- Backs a flush locker door in the side wall of an armoured cab: the door seals and locks against it.
- Datum: the opening's edge, 570 by 400 mm with 15 mm corners, in a 15.88 mm wall.
- The door is 12.7 thick and flush outside. Its foam strip lies from 6 to 22 mm inside the opening's edge.
- The lock's cam reaches to 6 mm from the edge and turns in a plane 22.23 mm behind the wall's outer face.
- A sheet-steel box, 592 by 416 outside and square at its corners, is fixed behind and hangs from this part.
- Rain, spray and mud outside.
- Ten a year.

One flat frame can do all three jobs: stop for the foam, catch for the cam and flange for the box. It lies on the wall's inner face. The cam's plane then leaves 22.23 - 15.88 = 6.35 mm, so I take 6.35 plate, laser cut from S355.

Inward it laps the opening by 25 mm, which carries the whole foam strip with 3 to spare and gives the cam 19 mm to hold. The way into the locker is still 520 by 350. Outward it laps the wall by 16 mm for the weld, so the frame measures 602 by 432.

That leaves 5 to 8 mm round the box for its own weld. The outer corners have only a 5 mm radius. If they followed the opening's corners at 31 mm, the box's square corners would hang over the edge.

CAD program (CadQuery, mm):

```python
"""Locker jamb."""

import cadquery as cq

T6 = 6.35
JAMB_LAP = 25
JAMB_RIM = 16
LOCKER = (570, 400, 15)


def inset(opening, by):
    """An opening (length, width, corner radius), drawn in all round."""
    return opening[0] - 2 * by, opening[1] - 2 * by, max(opening[2] - by, 8)


t = T6
outline = inset(LOCKER, -JAMB_RIM)
length, width, r = inset(LOCKER, JAMB_LAP)

window = cq.Workplane("XY").rect(length, width).extrude(t).edges("|Z").fillet(r)

result = (
    cq.Workplane("XY")
    .rect(outline[0], outline[1])
    .extrude(t)
    .edges("|Z")
    .fillet(5)
    .cut(window)
)
```
